Please design the post that holds two layers of a drone's hub apart where a battery cage is bolted on.

Datum is the top of the lower plate. A connector flange lies 49 mm above it, and the post fills that height. An M4 x 20 screw comes in from each end on the same axis, through 8 mm of stacked sheet, so 12 mm of each screw enters the post. The nearest neighbour is 12 mm from the axis. In a hard landing the cage loads each joint with about 100 N sideways and 55 N along the post. Pesticide mist may reach it. Yearly need: 800.

At 49 mm long and lightly loaded, this is a bar-turned part in 6061-T6.

I choose 8 mm diameter. Around an M4 thread that leaves a 2 mm wall and 38 mm² of metal, so 55 N along the post is under 2 MPa. The screws' clamping force holds the sideways load by friction under the end faces. The post also stays well inside the 12 mm of room.

Each thread is 13 mm deep for the 12 mm of screw, so the screw clamps the stack before it runs out of thread. The tap drills go 2.1 mm further and still leave more than 17 mm solid in the middle. Both ends are the same, with 0.3 mm chamfers, so either can go up.

The model, in OpenSCAD:

```openscad
// Hub post.

$fn = 96;

PITCH = 0.7;  // M4
HUB_GAP = 52;
POST_EDGE = 0.3;
POST_D = 8;
HUB_POST_THREAD = 13;
PLUG_FLANGE_T = 3;
eps = 0.01;

d = POST_D;
length = HUB_GAP - PLUG_FLANGE_T;
m = 4;
top = HUB_POST_THREAD;
bottom = HUB_POST_THREAD;

// The tap drill goes three pitches past the thread.
function core_depth(thread) = thread + 3 * PITCH;

// A tapped hole going down from z = 0, with the drill's point at its end.
module tapped(m, thread) {
    core = m - PITCH;
    depth = core_depth(thread);
    point = core / 2 * tan(20);
    rotate_extrude()
        polygon([
            [0, eps],
            [0, -depth - point],
            [core / 2, -depth],
            [core / 2, -thread],
            [m / 2, -thread],
            [m / 2, eps]
        ]);
}

// The turned post with both rims chamfered.
module post() {
    rotate_extrude()
        polygon([
            [0, 0],
            [d / 2 - POST_EDGE, 0],
            [d / 2, POST_EDGE],
            [d / 2, length - POST_EDGE],
            [d / 2 - POST_EDGE, length],
            [0, length]
        ]);
}

difference() {
    post();
    translate([0, 0, length]) tapped(m, top);
    rotate([180, 0, 0]) tapped(m, bottom);
}
```
